Each bottom corner of a machine frame needs a piece that joins it to a levelling foot.

Measured from the frame's outer corner, along both sides:
- A post 40 mm square stands in the corner, with an M8 thread at (20, 20) in its lower end.
- Two rails 40 mm wide run from the post along the sides, flush with its lower end. Each has an 8 mm slot for M6 nuts along the middle of its underside.
- The foot has an M16 stud that rises 75 mm above the rails' underside, so it must pass beside them. Its lock nut is 24 mm across flats.

Load: the machine weighs up to 300 kg and may carry 1000 N. On an uneven floor it can stand on two feet, so one takes 2 kN. Workshop floor, sometimes wet. Yearly need: 40.

The stud can't go under the post, so the piece is a flat plate that spans the inside of the corner. It is 100 x 100 mm, with the M16 thread at (65, 65). There the lock nut's corners stay 11 mm clear of the rails.

The stud pushes up between the two rails, which hold the plate down at points 71 mm apart. That gives 2000 x 71 / 4 = 35 N m. Across the diagonal, 69 x 9.53 mm of steel is left beside the thread, so the stress is about 34 MPa. The 9.53 mm also gives the M16 thread nearly five turns. They carry the 2 kN alone, at about 6 MPa in shear: the lock nut lies on top of the plate, where the stud's push relieves it, so it only keeps the stud from turning.

One 9 mm hole takes the screw into the post. Two 7 mm holes, 78 mm along, take the slot nuts' screws with some play. The plate is laser-cut from mild steel, drilled, tapped and zinc-plated against wet floors.

CAD program (FreeCAD, mm):

```python
"""Foot plate."""

import FreeCAD as App
import Part
from FreeCAD import Vector

M16 = (16, 2)
CLEAR = {3: 3.4, 4: 4.5, 5: 5.5, 6: 6.6, 8: 9, 10: 11}
PLATE_T = 9.53
P = 40
FOOT_PLATE, FOOT_STUD, FOOT_RAIL = 100, 65, 78


def pierce(shape, points, d):
    """Round holes through the plate."""
    return shape.cut([Part.makeCylinder(d / 2, PLATE_T + 2, Vector(x, y, -1)) for x, y in points])


def panel(x, y, r=0):
    """A plate between the bounds x and y, its upright edges rounded by r."""
    box = Part.makeBox(x[1] - x[0], y[1] - y[0], PLATE_T, Vector(x[0], y[0], 0))
    if not r:
        return box
    upright = [e for e in box.Edges if e.BoundBox.ZLength > PLATE_T / 2]
    return box.makeFillet(r, upright)


plate = panel((0, FOOT_PLATE), (0, FOOT_PLATE), 2)
plate = pierce(plate, [(P / 2, P / 2)], CLEAR[8])
plate = pierce(plate, [(FOOT_RAIL, P / 2), (P / 2, FOOT_RAIL)], CLEAR[6] + 0.4)
plate = pierce(plate, [(FOOT_STUD, FOOT_STUD)], M16[0])

result = plate
Part.show(result)
```
